A robot backs onto its dock and charges through two copper bars at its rear. We need the insulating piece that carries them on the base shell.

Datum: middle of the contact area, 81 mm above the floor, in the plane of the bars' back faces.
- Bars: 100 x 10 x 4, level, at ±10 in height, each with M3 threads at 0 and ±38. The outer two hold the bar; the middle one takes the lead's ring terminal, 7 mm across, with a 6.5 mm tongue that points to the robot's right.
- At ±76 sideways: a charging socket and an infrared receiver, both M8 with nuts behind.
- Shell: 3 mm thick and curved, 6.4 behind the datum plane in the middle and 8 at 105 out. It has two 4.5 mm locating holes at ±94 and ways for screws, terminals and nuts.
- Free height on the shell: 27 up and 26 down.

The bars carry 5 A for hours, and a terminal must not work loose. 1,000 a year.

Five amperes through screwed joints can heat a bad contact, so the plastic is a flame-retardant ABS V0. A cup with pegs and many holes suits injection moulding.

- The face is 210 x 44 with 2 mm walls. The sides lean out by 0.5 mm in 12, which lets the part leave the mould.
- The rear edge follows the shell's curve with 0.15 mm for the bond, so no gap shows.
- Two 4 mm pegs at ±94 enter the shell's holes and place the block while the adhesive sets.
- Behind the middle of each bar is a slot of 14.5 x 8, set 3.25 mm toward the robot's right to take the tongue. The ring terminal lies right on the copper through it, with no plastic in the clamp to creep and slacken the screw.
- Four 3.4 mm holes take the bars' screws, and two of 8.2 the socket and receiver.

Inside, the walls meet the face in a 1.2 mm radius; the pegs' feet are sharp, which will do for pegs that only place the block. The gate is trimmed on a flat at one end of the rim.

The model, in build123d:

```python
"""Charging block. The origin is the brief's datum; X points to the robot's right, Y up and Z backward, away from the shell."""

import math
from functools import cache
from build123d import *

TAPE = 0.15  # bond line
LEDGE_Z = 188
BAND_ROWS = [(36, 0, 269, -273, 287, 3.5, 4), (100, 0, 267, -271, 285, 3.5, 4), (150, 0, 265, -269, 283, 3.5, 4), (175, 0, 264, -268, 282, 3.5, 4),
             (LEDGE_Z, 0, 263.5, -267.5, 281.5, 3.5, 4), (LEDGE_Z, 0, 247, -251, 265, 3.5, 4), (LEDGE_Z, 0, 240, -244, 258, 3.5, 4)]
DOCK_Z, DOCK_Y, DOCK_W, DOCK_H = 81, 292, 210, 44  # charging block
CONTACT_PITCH = 20
CONTACT_SCREW_X = 38
SOCKET_X = 76
DOCK_PEG_X = 94
LUG_REACH = 6.5
DRAFT, GATE_LAND = 0.8, 0.4
ROOT_R = 1.2  # inside corners of mouldings
CLEAR = {2.5: 2.9, 3: 3.4, 4: 4.5, 5: 5.5, 6: 6.6, 8: 9, 10: 11}  # ISO 273 clearance holes


def smooth(rows, times=2, closed=False):
    """Rows of numbers along the cubic B-spline that the given rows span."""
    for _ in range(times):
        finer = []
        for k, row in enumerate(rows):
            before, after = rows[k - 1], rows[(k + 1) % len(rows)]
            at_end = not closed and k in (0, len(rows) - 1)
            finer.append(tuple(row) if at_end else tuple((a + 6 * b + c) / 8 for a, b, c in zip(before, row, after)))
            if closed or k < len(rows) - 1:
                finer.append(tuple((b + c) / 2 for b, c in zip(row, after)))
        rows = finer
    return rows


def oval(half, front, back, n_front, n_back, count=48):
    """A plan between an ellipse (n = 2) and a square, anticlockwise from the back."""
    points = []
    for k in range(count):
        s, c = math.sin(math.tau * k / count), math.cos(math.tau * k / count)
        n = n_back if c > 0 else n_front
        r = (abs(s) ** n + abs(c) ** n) ** (-1 / n)
        points.append((-half * r * s, (front + back) / 2 + (back - front) / 2 * r * c))
    return points


def flattened(ring):
    middle = sum(ring, Vector()) / len(ring)
    normal = sum(((a - middle).cross(b - middle) for a, b in zip(ring, ring[1:] + ring[:1])), Vector()).normalized()
    return [p - normal * (p - middle).dot(normal) for p in ring]


def sunk(rings, depth):
    """Rings of points, moved into the body square to its surface."""
    rings = [[Vector(p) for p in ring] for ring in rings]
    count, last = len(rings[0]), len(rings) - 1
    normals = [[(ring[(k + 1) % count] - ring[k - 1]).cross(rings[min(i + 1, last)][k] - rings[max(i - 1, 0)][k]).normalized() for k in range(count)]
               for i, ring in enumerate(rings)]
    middle = sum(rings[0], Vector()) / count
    outward = math.copysign(1, sum(n.dot(p - middle) for n, p in zip(normals[0], rings[0])))
    return [[p - n * depth * outward for p, n in zip(ring, row)] for ring, row in zip(rings, normals)]


@cache
def skin(rings_of, depth=0.0):
    """The solid inside a shell's outer surface, or inside the surface that lies depth under it."""
    rings = sunk(rings_of(), depth)
    rings[0], rings[-1] = flattened(rings[0]), flattened(rings[-1])
    half, wires = len(rings[0]) // 2, []
    for i, ring in enumerate(rings):
        ways = [(ring[k + 1] - ring[k - 1]) / 2 for k in (0, half)]
        sides = ((ring[:half + 1], ways), (ring[half:] + ring[:1], ways[::-1]))
        wires.append(Wire([Edge.make_spline(points, ends if i else None, parameters=list(range(half + 1)), scale=False) for points, ends in sides]))
    return Solid.make_loft(wires)


def outline(corners):
    """A face inside corners (u, v) or (u, v, radius)."""
    ends, arcs = [], []
    for k, corner in enumerate(corners):
        here, radius = Vector(corner[:2]), corner[2] if len(corner) > 2 else 0
        a, b = ((Vector(corners[j % len(corners)][:2]) - here).normalized() for j in (k - 1, k + 1))
        half = math.radians(a.get_angle(b)) / 2
        ends.append((here + a * radius / math.tan(half), here + b * radius / math.tan(half)))
        if radius:
            arcs.append(Edge.make_three_point_arc(ends[-1][0], here + (a + b).normalized() * radius * (1 / math.sin(half) - 1), ends[-1][1]))
    lines = [Edge.make_line(p[1], q[0]) for p, q in zip(ends, ends[1:] + ends[:1]) if (p[1] - q[0]).length > 1e-6]
    return Face(Wire(lines + arcs))


def panel(w, h, r=0, u=0, v=0):
    return outline([(u + a * w / 2, v + b * h / 2, r) for a, b in ((-1, -1), (1, -1), (1, 1), (-1, 1))])


def stadium(w, h, u=0, v=0):
    return panel(w, h, min(w, h) / 2, u, v)


def prism(face, start, end, plane=Plane.XY):
    """A face on a plane, drawn out from start to end along the plane's normal."""
    return Solid.extrude(plane.offset(start).location * face, plane.z_dir * (end - start))


def tapered(near, start, far, end, plane=Plane.XY):
    """A drafted body between two outlines."""
    return Solid.make_loft([(plane.offset(at).location * face).outer_wire() for face, at in ((near, start), (far, end))], ruled=True)


def cone(d0, start, d1, end, u=0, v=0, plane=Plane.XY):
    low, high = sorted(((start, d0), (end, d1)))
    base = Plane(plane.from_local_coords((u, v, low[0])), plane.x_dir, plane.z_dir)
    return Solid.make_cylinder(d0 / 2, high[0] - low[0], base) if d0 == d1 else Solid.make_cone(low[1] / 2, high[1] / 2, high[0] - low[0], base)


def rod(d, start, end, u=0, v=0, plane=Plane.XY):
    return cone(d, start, d, end, u, v, plane)


def corners(w, h, u=0, v=0):
    return [(u + a * w / 2, v + b * h / 2) for b in (-1, 1) for a in (-1, 1)]


def mirrored(points):
    return [(side * x, y) for x, y in points for side in (-1, 1)]


def holes(d, spots, start, end, plane=Plane.XY):
    return [rod(d, start, end, u, v, plane) for u, v in spots]


def boss(d, tip, root, u=0, v=0, plane=Plane.XY):
    """A moulded post: d across at its tip, with draft toward its root."""
    return cone(d, tip, d + 2 * abs(root - tip) * math.tan(math.radians(DRAFT)), root, u, v, plane)


def gate_land(part, way):
    """The last few tenths of a moulding in one direction: cut off, they leave the flat on which its gate is trimmed."""
    box = part.bounding_box()
    end = max(box.min.dot(Vector(way)), box.max.dot(Vector(way)))
    return prism(panel(3000, 3000), round(end - GATE_LAND, 1), end + 1, Plane((0, 0, 0), z_dir=way))


def coved(room):
    """The room inside a moulded cup, rounded where the walls meet its top."""
    room = room.solid()
    return room.fillet(ROOT_R, room.faces().sort_by(Axis.Z)[-1].edges())


def band_rings():
    return [[(x, y, z) for x, y in oval(*plan)] for z, _, *plan in smooth(BAND_ROWS)]


DOCK = Plane((0, DOCK_Y, DOCK_Z), (-1, 0, 0), (0, 1, 0))
SIDES = (-1, 1)  # down and up for the bars, the robot's left and right for the pegs


def contact_screws():
    return corners(2 * CONTACT_SCREW_X, CONTACT_PITCH)


def contact_middles():
    return [(0, s * CONTACT_PITCH / 2) for s in SIDES]


with BuildPart() as part:
    add(tapered(panel(DOCK_W, DOCK_H, 10), 0, panel(DOCK_W + 1, DOCK_H + 1, 10.5), -12))
    fillet(part.faces().sort_by(Axis.Z)[-1].edges(), ROOT_R + 2)
    add(coved(tapered(panel(DOCK_W - 4, DOCK_H - 4, 8), -2, panel(DOCK_W - 3, DOCK_H - 3, 8.5), -13)), mode=Mode.SUBTRACT)
    add(DOCK.location.inverse() * skin(band_rings, -TAPE), mode=Mode.SUBTRACT)
    add([boss(4, -12, -2, s * DOCK_PEG_X) for s in SIDES])  # they place it on the band
    add(holes(8.2, mirrored([(SOCKET_X, 0)]), -3, 1) + holes(CLEAR[3], contact_screws(), -3, 1), mode=Mode.SUBTRACT)
    add([prism(stadium(LUG_REACH + 8, 8, LUG_REACH / 2, v), -3, 1) for _, v in contact_middles()], mode=Mode.SUBTRACT)  # no plastic lies in the terminals' clamp
    add(gate_land(part.part, (1, 0, 0)), mode=Mode.SUBTRACT)

result = part.part
```
